Turning a ring on a binocular's eyepiece has to screw the lens cell in and out. Two of these parts, fixed in opposite sides of the cell, link the three pieces.

Radii from the optical axis:
- cell, glass-filled plastic: surface at 11.27 mm, hole 1.8 mm in diameter and 2.4 mm deep;
- fixed tube: helical slots 2.56 mm wide, from 11.3 to 13.5 mm;
- ring: straight slots 2.6 mm wide, from 13.6 to 15.4 mm, with a rubber grip over them.

The parts are put in from outside, through the slots, and must end up at the same height every time without measuring. Someone forcing the ring at its stop applies 0.5 N m. The slots are greased acetal and ABS. The other eyepiece uses the same pair, held still, so we need four per instrument and 200,000 a year.

The link is a stepped pin. Its body is 2.5 mm in diameter, which leaves 0.06 mm in the helical slot, and 3.6 mm long. It ends at 14.87 mm radius: 1.27 mm inside the ring's slot and 0.5 mm short of the rubber.

A tenon 2.2 mm long and 1.82 mm across is knurled and pressed into the 1.8 mm hole. The shoulder between tenon and body lands on the cell and sets the height. The hole is 0.2 mm deeper, so the tenon never bottoms first. The tenon's tip is tapered to find the hole.

Forced at the stop, the ring pushes each pin with 500 / (2 × 14.2) = 17.6 N, 2.9 mm above the shoulder. Even with no help from the tube, the tenon bends at 17.6 × 2.9 / 0.57 = 90 MPa, which is little for C260 brass. That alloy also heads well: the tenon is extruded from 2.5 mm wire, with almost no scrap.

CAD program (FreeCAD, mm):

```python
"""Diopter pin."""

import FreeCAD as App
import Part
from FreeCAD import Vector

PIN_D = 2.5
PIN_TENON_D = 1.8
PIN_GRIP = 0.02
DIOPTER_PIN = (3.6, 2.2)


def revolved(*points):
    """A round body about X from its half section, in (x, radius)."""
    outline = [Vector(x, r, 0) for x, r in points]
    section = Part.Face(Part.makePolygon(outline + outline[:1]))
    return section.revolve(Vector(0, 0, 0), Vector(1, 0, 0), 360)


def cam_pin_section(body, tenon):
    """Its knurled tenon is pressed in as far as the shoulder, at x = 0."""
    r = (PIN_TENON_D + PIN_GRIP) / 2
    return [(-tenon, 0), (-tenon, r - 0.2), (0.3 - tenon, r), (0, r), (0, PIN_D / 2), (body, PIN_D / 2), (body, 0)]


result = revolved(*cam_pin_section(*DIOPTER_PIN))
Part.show(result)
```
